Job: the stiff middle of one half of a pool robot's brush. A soft finned sleeve grips it from outside, and a steel axle turns it from inside.

Interfaces, with lengths from the robot's centre plane:
- The axle is a hexagon, 8 mm across flats. It must slide through by hand at assembly.
- The sleeve's bore is twelve-sided, 31.7 mm across flats, and runs from 6.5 to 142.5 mm. It must not slip round.
- A bearing boss ends at 6.1 mm and a bush begins at 142.8 mm; the core turns between them without rubbing.

If the brush jams, 1.2 N m passes from axle to sleeve. The brush should be light, since the robot weighs only a few newtons in water. Pool water fills every gap. Yearly need: 40,000.

Nothing in this job changes along the axis, so the core is one constant section, extruded in PVC and sawn to 136 mm. PVC stands pool water, and an extrusion needs no draft, so both bore and outside fit evenly from end to end. The length leaves 0.4 mm to the boss and 0.3 mm to the bush.

The outside is a twelve-sided tube, 32 mm across flats. That stretches the sleeve by 0.3 mm, and the corners stop it slipping round. The bore is a hexagon 8.3 mm across flats, which gives the axle 0.3 mm of play.

A solid bar would be needlessly heavy. Instead a 2.5 mm outer wall and a hub with about 3.3 mm round the bore are joined by three spokes, 1.8 mm thick. In a jam, the six corners of the axle each push square on a flat of the bore; with the play taken up, that push passes only about 2 mm from the axis. Each corner therefore pushes with about 1,200 / (6 x 2) = 100 N, spread over the whole 136 mm, which is still under 1 N per millimetre.

The part in OpenSCAD (millimetres):

```openscad
// Brush core.

$fn = 96;

core_flats = 32;
core_x = [6.5, 142.5];
hex = 8;
hex_play = 0.3;  // the axle slides through the core by hand
eps = 0.01;

function polar(r, degrees) = r * [cos(degrees), sin(degrees)];

function corner_radius(sides, across_flats) = across_flats / 2 / cos(180 / sides);

module regular_polygon(sides, across_flats) {
    circle(r = corner_radius(sides, across_flats), $fn = sides);
}

// One of the three hollows between the spokes.
module cell() {
    inside = corner_radius(12, core_flats - 5);
    hub = corner_radius(6, hex + 7);
    polygon([
        [hub - 0.5, 0.9],
        [inside - 0.2, 0.9],
        for (a = [30, 60, 90]) polar(inside, a),
        polar(inside - 0.2, 116.4),
        polar(hub - 0.45, 113.7),
        polar(hub, 60)
    ]);
}

// Section of the brush's core: a twelve-sided tube with three spokes round a hexagon.
module core_section() {
    difference() {
        regular_polygon(12, core_flats);
        regular_polygon(6, hex + hex_play);
        for (k = [0 : 2])
            rotate(120 * k) cell();
    }
}

translate([0, 0, core_x[0]])
    linear_extrude(height = core_x[1] - core_x[0])
        core_section();
```
